- Encloses the front right corner of a benchtop unit, where a covered arm meets the body.
- In mm: x from the middle, y from the front, z from the bench.
- Arm cover: ends at x 87; 143 wide from y 17.5, top z 222, sloping down at 21 degrees ahead of y 80. It is lifted off by hand at this end.
- Front cover: ends at x 87; z 67 to 181 at y 0, its top rising rearward at 21 degrees.
- Side cover: starts at y 205.4, z 67 to 172, outside x 120. Two 3 mm lugs reach forward from it along the wall, at z 95 and 135.
- Right wall: outer face x 95, M4 threads at y 50 and 170, z 57, behind a removable skirt that ends at z 66.7.
- Arm's end plate: 8 thick, outer face x 88, top z 219 from y 84 to 151, right under the arm cover's 3 mm top; with a hole for an M4 screw from inside at y 92, z 209.
- Wiped with 70% ethanol.
- 500 a year for five years; €12,000 for tooling.

Two outlines meet here, the body's and the taller arm's, with rounded edges throughout. Sheet can't follow that, and 2,500 pieces spread the tooling to €4.80 each, so it is moulded in ABS.

The shape is two drafted trays in one, both open toward the chassis. Walls are 3 mm throughout and draft is 1 degree. Holes, boss and notches all lie along x, so the mould can open that way without slides.

Two lugs below the lower edge lie on the wall and take its screws behind the skirt. At the top, a boss would need to be 36 mm long to reach the end plate. It stops at x 108 instead, and a 20 mm standoff in a threaded insert covers the rest, which keeps the core short.

Gaps to the neighbouring covers start at 0.8 mm; draft opens them to 1.4 mm at the arm cover's top and about 1.9 mm at the side cover's outer face. A slot at the rear clears the side cover's lugs.

A 60 mm notch in the top edge is there to let fingers under the arm cover. The end plate lies right under that cover's edge, so a notch to x 98 would leave only 10 mm open beside the plate, and no edge to lift by. The notch therefore reaches x 106, 2 mm short of the boss, and the end plate's designer is asked to cut the outer 6 mm of that plate down from z 219 to 204 between y 100 and 146, beside the standoff. The notch is of no use without that recess; with it, fingers have 19 mm to enter and 4 mm of edge to lift by.

The model, in build123d:

```python
"""Corner cover."""

import math
from functools import cache
from build123d import *

SUB = Mode.SUBTRACT
UP, DOWN, RIGHT, LEFT, REAR, FRONT = (0, 0, 1), (0, 0, -1), (1, 0, 0), (-1, 0, 0), (0, 1, 0), (0, -1, 0)
BOTH = (-1, 1)
WASHER = {3: 0.5, 4: 0.8}
Y_ARM, Y_IN, Y_OUT = 89, 252, 383  # middle of the plate under the arm, in the input bay and in the output bay
X_READER = -220
SHEET, SIDE_T, HALF = 1.5, 3, 95  # panels, walls, half the width over the walls
Y_FRONT, Y_BACK = 17.5, 509
FLOOR_Z0, FLOOR_Z1, EDGE_Z = 26, 34, 30.5  # the floor, and the screws into its edges
FOOT_H = 12
FEET = [(x, y) for x in (-81, 81) for y in (40, 452)]
WALL, DRAFT, CORNER, EDGE = 3, 1, 5, 3.5
X_RIGHT = 120
X_BULGE = 127
X_SEAM = 87
SEAM = 0.8
Y_SEAM, Y_COVER_END, Y_CREASE, ARM_HALF = 205, 465, 80, 71.5
Z_HEM = 67
Z_BULGE = 115
Z_SIDE = 172
Z_BROW = 181
Z_TOP = 222
SLOPE = 21
RISE = math.tan(math.radians(SLOPE))
BOSS_WALL = 2.5
BOSS_HOLE = 3.4
INSERT_D = 5
COVER_POST = 20
LUG_L = 14
LUG_W = 13
STUDS = [(x, z) for x in (-58, 58) for z in (85, 128)]
DOCK_T = 2
DOCK_RISE = 5
DOCK_WASHER = (16, 1.2)
CUP_X = -188
CUP_Y = (24, 348)
DECK_LEDGE = 164.5
DECK_HALF = 83
BAY_L = 138
BAY_W = 115
Z_HOUSING = DECK_LEDGE + SHEET
PAWL_WEB = 138.5
PAWL_SETTER = (87, 9.5)  # the set screw that stops the shut pawl, and so sets its tip to a gauge
PULL_SOLENOID_HOLES = 15  # between the two holes, along x
SOLENOID_STROKE, SOLENOID_EYE, LINK_PIN = 1.7, 23.3, 2  # the part of the stroke that is used; the cross hole, drawn in
SOLENOID_Z = PAWL_WEB + LINK_PIN / 2 - SOLENOID_EYE - SOLENOID_STROKE
MAG_T = 2
BORE_L = 128.8
MAG_Z0 = 188
MAG_X = BORE_L / 2 + MAG_T
FOOT_X = (46, 64)
FOOT_Y = 53.5
BAR_X = BAY_L / 2 - 0.2
BAR_Y = BAY_W / 2 - 0.25
CROSSBAR = (72, 184.5)
HOOK_PIVOT = (51.5, 162.5)
HANDLE_Z = 471
PIVOT_L = 4
RAIL_X = -46
RAIL_Y = 236
RAIL_H = 24
BLOCK_HOLES = (19, 15)
OVERRUN = 2
SHUTTLE_Z0, SHUTTLE_Z1, SHUTTLE_HALF, Y_SCREW_Z = FLOOR_Z1 + RAIL_H, FLOOR_Z1 + RAIL_H + 5, 33, 82
Y_STOPS = (Y_ARM - OVERRUN - SHUTTLE_HALF, Y_OUT + OVERRUN + SHUTTLE_HALF)
NUT_BLOCK = 24
LIFT_ROD_Y = 31
LIFT = 53.5
NEST_Z0 = 119
NEST_Z1 = 125
NUT_FLANGE = 3.5
NEMA17 = 15.5
RAM_Z0 = SHUTTLE_Z1 + 0.3 + NUT_FLANGE
LIFT_STOP_Z, STOP_WASHER = NEST_Z0 - 26, (12, 1)  # the shoulders under the lift's bushes, and what meets them
NEST_SINK, HEAD_SINK = (8.5, 2.5), (6.5, 1.8)  # counterbores: the guide rods float on their screws until these are tightened
BEAM_T = 6
END_T = 8
BEAM_Y = (27, 151)
ARM_X = (-266, 80)
ARM_RODS, X_SCREW, X_STOPS = [(41, 181), (140, 176)], (131.5, 196), (X_READER - 3, 3)
SLAB_X = (33, 63)
HEAD_Z0 = 150
ROOF_Z = (174, 179)
DROP_X = 48
DROP_Y = 96
DROP_RODS = (74, 118)
GRIP_Z = 161
GRIP_WALL = (103, 109)
JAW_IN = 27
JAW_FLAG = (-26.5, 165)
LINK_L = 20
LINK_T = 2
STANDOFF = 10
CHAIN_X = 28.5
BRACKET_Y = 72
TRAY_X = -92
TRAY_Y = (44, 52)
TRAY_Z = (194, 200)
CLIP_LEGS = 2.4
CLIP_GRIP = CLIP_LEGS + WASHER[4]
BOARD_Z = 40
BOARD_T = 1.6
BOARD_HOLES = [(44, 285), (85, 285), (86, 372), (86, 408), (44, 485), (86, 485)]


def at(point, way=UP, x=None):
    """A place whose z axis points along way."""
    return Plane(point, x_dir=x, z_dir=way).location


def pair(x, y, z, way=UP):
    """Four places, mirrored in x and y."""
    return [at((i * x, j * y, z), way) for i in BOTH for j in BOTH]


def flange_of_motor(place, half=NEMA17):
    return [place * p for p in pair(half, half, 0)]


HERE, SHUTTLE, CARRIAGE = [Pos()], Pos(0, Y_IN), Pos(X_READER, 0)
BAYS = [Pos(0, Y_IN), Pos(0, Y_OUT)]
SIDES = [bay * Rot(Z=turn) for bay in BAYS for turn in (0, 180)]  # right then left, or rear then front, of each bay
JAWS = [CARRIAGE * Pos(0, Y_ARM) * Rot(Z=turn) for turn in (0, 180)]
CUPS = [Pos(CUP_X, y, DOCK_T) for y in CUP_Y]
Y_MOTOR = at((RAIL_X, Y_STOPS[1] + SIDE_T, Y_SCREW_Z), FRONT)
X_MOTOR = at((ARM_X[0] - END_T, *X_SCREW), RIGHT)
FLOOR_END, SHUTTLE_END = at((CHAIN_X, 220, FLOOR_Z1), UP, FRONT), at((CHAIN_X, -19, SHUTTLE_Z1), UP, FRONT)
TRAY_END, CARRIAGE_END = (at((x, y, sum(TRAY_Z) / 2), REAR, RIGHT) for x, y in ((TRAY_X + 12, TRAY_Y[1]), (0, BRACKET_Y + STANDOFF)))
CHAIN_ENDS = [FLOOR_END, SHUTTLE * SHUTTLE_END, TRAY_END, CARRIAGE * CARRIAGE_END]
SCREWS = {
    "Foot screw": ("ISO4762 M5x25", [at((x, y, FOOT_H - 3.4), DOWN) for x, y in FEET], HERE),
    "Wall screw": ("ISO7380 M4x10", [at((HALF, y, EDGE_Z), RIGHT) for y in (70, 190, 310, 470)] + [at((-HALF, 430, EDGE_Z), LEFT)], HERE),
    "Angle screw": ("ISO7380 M4x12", [at((-HALF - DOCK_T, y, EDGE_Z), LEFT) for y in (70, 190, 310)], HERE),
    "Dock screw": ("ISO4762 M4x8", [at((-110, y, 2 * DOCK_T + DOCK_RISE + DOCK_WASHER[1])) for y in (40, 330)], HERE),
    "Cup screw": ("ISO10642 M3x8", [at((i * 16.5, -i * 16.5, -DOCK_T), DOWN) for i in BOTH], CUPS),
    "Rail screw": ("ISO4762 M4x16", [at((RAIL_X, RAIL_Y - 150 + 60 * i, FLOOR_Z1 + 9.7)) for i in range(6)], HERE),
    "Bracket screw": ("ISO4762 M4x10", [at((RAIL_X + i * 11, y, FLOOR_Z1 + SIDE_T)) for y in (Y_STOPS[0] - 20, Y_STOPS[1] + 20) for i in BOTH], HERE),
    "Shuttle motor screw": ("ISO4762 M3x6", flange_of_motor(Y_MOTOR * Pos(Z=SIDE_T)), HERE),
    "Board screw": ("ISO4762 M3x12", [at((x, y, BOARD_Z + BOARD_T)) for x, y in BOARD_HOLES], HERE),
    "Shield screw": ("ISO7380 M4x8", [at((CHAIN_X, y, FLOOR_Z1 + SHEET)) for y in (305, 470)], HERE),
    "Solenoid screw": ("ISO7380 M3x5", [at((HALF + WASHER[3], 0, SOLENOID_Z + i * PULL_SOLENOID_HOLES / 2), RIGHT) for i in BOTH], SIDES),
    "Deck screw": ("ISO7380 M4x10", [at((i * HALF, y, 159.5), (i, 0, 0)) for i in BOTH for y in (185, 318, 440)], HERE),
    "Pawl block screw": ("ISO4762 M3x16", [at((87, i * 15, DECK_LEDGE)) for i in BOTH], SIDES),
    "Pawl set screw": ("ISO4026 M3x16", [at((*PAWL_SETTER, PAWL_WEB + 16))], SIDES),
    "Beam screw": ("ISO7380 M3x10", [at((i * HALF, y, z), (i, 0, 0)) for y in (24, 154) for i in BOTH for z in (128, 152)], HERE),
    "End plate screw": ("ISO10642 M3x12", [at((x, y, z), way) for y, way in ((BEAM_Y[0] - BEAM_T, FRONT), (BEAM_Y[1] + BEAM_T, REAR))
                                           for x in (ARM_X[0] - END_T / 2, ARM_X[1] + END_T / 2) for z in (168, 186)], HERE),
    "Arm rod screw": ("ISO10642 M4x16", [at((x, y, z), way) for x, way in ((ARM_X[0] - END_T, LEFT), (ARM_X[1] + END_T, RIGHT)) for y, z in ARM_RODS[x > 0:]], HERE),
    "Arm rod setting screw": ("ISO7380 M4x16", [at((ARM_X[1] + END_T, *ARM_RODS[0]), RIGHT)], HERE),  # floats in its hole, so that the rods are set parallel
    "Arm motor screw": ("ISO4762 M3x12", flange_of_motor(X_MOTOR * Pos(Z=END_T)), HERE),
    "Stop screw": ("ISO4762 M4x5", [at((x, BEAM_Y[1], 185), FRONT) for x in (X_STOPS[0] + SLAB_X[0] - 3.5, X_STOPS[1] + SLAB_X[1] + 3.5)], HERE),  # beside the lead screw
    "Panel screw": ("ISO7380 M4x8", [at((x, y, FLOOR_Z0 - SHEET), DOWN) for x, y in ((-15, 32), (45, 32), (80, 95), (80, 165), (80, 215), (80, 290))], HERE),
    "Housing top screw": ("ISO7380 M3x8", [at((i * 40, 452, Z_HOUSING)) for i in BOTH], HERE),
    "Housing rear screw": ("ISO7380 M4x8", [at((i * 60, Y_BACK, EDGE_Z), REAR) for i in BOTH], HERE),
    "Socket panel screw": ("ISO7380 M3x6", [at((X_RIGHT, 500, z), RIGHT) for z in (36.5, 156)], HERE),
    "Front panel screw": ("ISO7380 M4x10", [at((i * 78, Y_FRONT, 133), FRONT) for i in BOTH], HERE),
    "Front cover screw": ("TAPPING 4.2x13", [at((x, Y_FRONT + SHEET, z), REAR) for x, z in STUDS], HERE),
    "Side cover screw": ("ISO7380 M4x10", [at((HALF + WALL, y, z), RIGHT, way) for y, way in ((Y_SEAM - 11, REAR), (Y_COVER_END + 11, FRONT)) for z in (95, 135)], HERE),
    "Corner cover screw": ("ISO7380 M4x10", [at((HALF + WALL, y, Z_HEM - 10), RIGHT, UP) for y in (50, 170)], HERE),
    "Corner top screw": ("ISO4762 M4x14", [at((ARM_X[1], 92, 209), LEFT)], HERE),
    "Left cover screw": ("ISO4762 M4x10", [at((-HALF - WALL, y, 115), LEFT) for y in (180, 340, 445)], HERE),
    "Shuttle screw": ("ISO4762 M5x12", [Pos(RAIL_X) * p for p in pair(*BLOCK_HOLES, SHUTTLE_Z1)], [SHUTTLE]),
    "Nut block screw": ("ISO10642 M4x12", [at((RAIL_X, i * 6, SHUTTLE_Z0), DOWN) for i in BOTH], [SHUTTLE]),
    "Shuttle nut screw": ("ISO4762 M3x10", [at((RAIL_X + i * 8, -NUT_BLOCK / 2 - NUT_FLANGE, Y_SCREW_Z), FRONT) for i in BOTH], [SHUTTLE]),
    "Lift motor screw": ("ISO10642 M3x8", pair(NEMA17, NEMA17, SHUTTLE_Z1), [SHUTTLE]),
    "Guide screw": ("ISO4762 M4x12", pair(10.5, 39, SHUTTLE_Z0, DOWN), [SHUTTLE]),
    "Lift nut screw": ("ISO7380 M3x10", [at((0, i * 8, RAM_Z0 - NUT_FLANGE), DOWN) for i in BOTH], [SHUTTLE]),
    "Ram screw": ("ISO10642 M3x16", [at((i * 8.8, 0, NEST_Z1)) for i in BOTH], [SHUTTLE]),
    "Nest screw": ("ISO7380 M4x12", [at((0, i * LIFT_ROD_Y, NEST_Z1 - NEST_SINK[1])) for i in BOTH], [SHUTTLE]),
    "Lift stop screw": ("ISO7380 M4x8", [at((0, i * LIFT_ROD_Y, LIFT_STOP_Z - LIFT - STOP_WASHER[1]), DOWN) for i in BOTH], [SHUTTLE]),
    "Arm nut screw": ("ISO4762 M3x10", [at((SLAB_X[0] - NUT_FLANGE, X_SCREW[0], X_SCREW[1] + i * 8), LEFT) for i in BOTH], [CARRIAGE]),
    "Drop motor screw": ("ISO4762 M2.5x8", flange_of_motor(Pos(DROP_X, DROP_Y, ROOF_Z[1]), 11.5), [CARRIAGE]),
    "Cable bracket screw": ("ISO7380 M3x8", [at((SLAB_X[0] - SHEET, 58, z), LEFT) for z in (178.5, 186.5)], [CARRIAGE]),
    "Carriage clip screw": ("ISO7380 M4x8", [at((-44, BRACKET_Y, 199), FRONT, RIGHT)], [CARRIAGE]),
    "Wall clip screw": ("ISO7380 M4x10", [at((HALF, 120, 135), RIGHT, FRONT)], HERE),
    "Floor clip screw": ("ISO7380 M4x8", [at((55, y, FLOOR_Z1 + CLIP_GRIP), UP, RIGHT) for y in (250, 170)], HERE),
    "Chain screw": ("ISO10642 M3x8", [at((i * LINK_L / 4, 0, LINK_T)) for i in BOTH], CHAIN_ENDS),
    "Tray screw": ("ISO4762 M3x16", [at((ARM_X[1] + END_T, y, sum(TRAY_Z) / 2), RIGHT) for y in (60, 105)], HERE),
    "Drop rod screw": ("ISO7380 M3x8", [at((DROP_X, y, HEAD_Z0 + HEAD_SINK[1]), DOWN) for y in DROP_RODS], [CARRIAGE]),
    "Flag screw": ("ISO4762 M3x6", [at((JAW_FLAG[0], JAW_IN, JAW_FLAG[1]), FRONT)], JAWS[:1]),
    "Grip motor screw": ("ISO4762 M2x8", flange_of_motor(at((0, GRIP_WALL[1], GRIP_Z), REAR), 8), [CARRIAGE]),
    "Channel screw": ("ISO4762 M3x8", [at((x, j * FOOT_Y, MAG_Z0 + MAG_T)) for x in FOOT_X for j in BOTH], SIDES),
    "Crossbar screw": ("ISO4762 M3x16", [at((i * CROSSBAR[0], BAR_Y, CROSSBAR[1]), REAR) for i in BOTH], SIDES),
    "Hook screw": ("ISO4026 M4x5", [at((i * (BAR_X - 0.5), *HOOK_PIVOT), (i, 0, 0)) for i in BOTH], SIDES),
    "Handle screw": ("ISO7380 M4x6", [at((MAG_X + PIVOT_L, 0, HANDLE_Z), RIGHT)], SIDES),
}
CLEARANCE = {2: 2.4, 2.5: 2.9, 3: 3.4, 4: 4.5, 5: 5.5}


def prism(plane, points, start, end, radius=0):
    """A third number in a point is that corner's own radius."""
    with BuildPart() as solid:
        with BuildSketch(plane.offset(start)) as outline:
            Polygon(*[p[:2] for p in points], align=None)
            for u, v, *own in points:
                if own or radius:
                    fillet(outline.vertices().sort_by_distance((u, v, 0))[0], *own or [radius])
        extrude(amount=end - start, dir=plane.z_dir)
    return solid.part


def mirrored(half):
    return [*half, *[(-u, *rest) for u, *rest in half[::-1]]]


XZ = Plane((0, 0, 0), x_dir=RIGHT, z_dir=FRONT)  # offsets count toward the front


def tray(plane, outline, depth, inset):
    """A drafted block with round edges, from its rim on the plane."""
    with BuildPart() as solid:
        with BuildSketch(plane) as rim:
            Polygon(*outline, align=None)
            fillet(rim.vertices(), CORNER)
            if inset:
                offset(amount=-inset)
        extrude(amount=depth - inset, dir=plane.z_dir, taper=DRAFT)
        fillet(solid.faces().sort_by(Axis(plane.origin, plane.z_dir))[-1].edges(), max(EDGE - inset, 1))
    return solid.part


def bosses(name, seat, root, hole=BOSS_HOLE):
    """Cored bosses for these screws, from the wall at root to the face that they seat on; both count from under the head."""
    with BuildPart() as posts:
        with Locations(*[p * Pos(Z=-seat) for p in SCREWS[name][1]]):
            Cone(hole / 2 + BOSS_WALL + 0.3, hole / 2 + BOSS_WALL, root - seat + 0.5, align=(Align.CENTER, Align.CENTER, Align.MAX))
            Cone(hole / 2 - 0.2, hole / 2, root - seat - 0.5, align=(Align.CENTER, Align.CENTER, Align.MAX), mode=SUB)
    return posts.part


def lugs(name, rim):
    """From the rim's plane up to these screws' heads; each reaches along its screw's x to the cover."""
    with BuildPart() as ears:
        with BuildSketch(*[Plane(p).offset(rim - HALF - WALL) for p in SCREWS[name][1]]), Locations((LUG_L / 2, 0)):
            SlotCenterToCenter(LUG_L, LUG_W)
        extrude(amount=HALF + WALL - rim, taper=DRAFT)
    return ears.part


def cored(name):
    """Drafted holes through the wall under these screws' heads."""
    with Locations(*SCREWS[name][1]):
        Cone(CLEARANCE[4] / 2 + 0.1, CLEARANCE[4] / 2, WALL, align=(Align.CENTER, Align.CENTER, Align.MAX), mode=SUB)


def chassis_room(y0):
    return prism(XZ, mirrored([(HALF, 0), (HALF, Z_HOUSING + 0.5), (DECK_HALF, Z_HOUSING + 0.8)]), -y0, -Y_BACK)


@cache
def corner_cover_body(inset=0):
    rim, y0, y1, end = Plane.YZ.offset(X_SEAM + SEAM), Y_ARM - ARM_HALF, Y_ARM + ARM_HALF, Y_SEAM - SEAM / 2
    lower = [(0, Z_HEM), (end, Z_HEM), (end, Z_SIDE), (130, Z_SIDE), (40, Z_BROW + 40 * RISE), (0, Z_BROW)]
    bulge = [(y0, Z_BULGE), (y1, Z_BULGE), (y1, Z_TOP), (Y_CREASE, Z_TOP), (y0, Z_TOP - (Y_CREASE - y0) * RISE)]
    with BuildPart() as body:
        add(tray(rim, lower, X_RIGHT - rim.origin.X, inset))
        add(tray(rim, bulge, X_BULGE - rim.origin.X, inset))
        if not inset:
            add(lugs("Corner cover screw", rim.origin.X))  # behind the skirt
    return body.part


with BuildPart() as cover:
    add(corner_cover_body())
    add(corner_cover_body(WALL), mode=SUB)
    add(chassis_room(Y_FRONT - 0.3), mode=SUB)
    add(prism(Plane.XY, [(X_SEAM, 85), (106, 85.5), (106, 145.5), (X_SEAM, 146)], Z_TOP - 2 * WALL, Z_TOP), mode=SUB)  # finger notch; needs a recess in the end plate
    add(prism(XZ, [(HALF, 85), (HALF + WALL + 0.4, 86), (HALF + WALL + 0.4, 144), (HALF, 145)], -Y_SEAM, 2 * WALL - Y_SEAM), mode=SUB)  # over the side cover's lugs
    add(bosses("Corner top screw", END_T + COVER_POST, X_BULGE - WALL - ARM_X[1], INSERT_D))
    cored("Corner cover screw")

result = cover.part
```
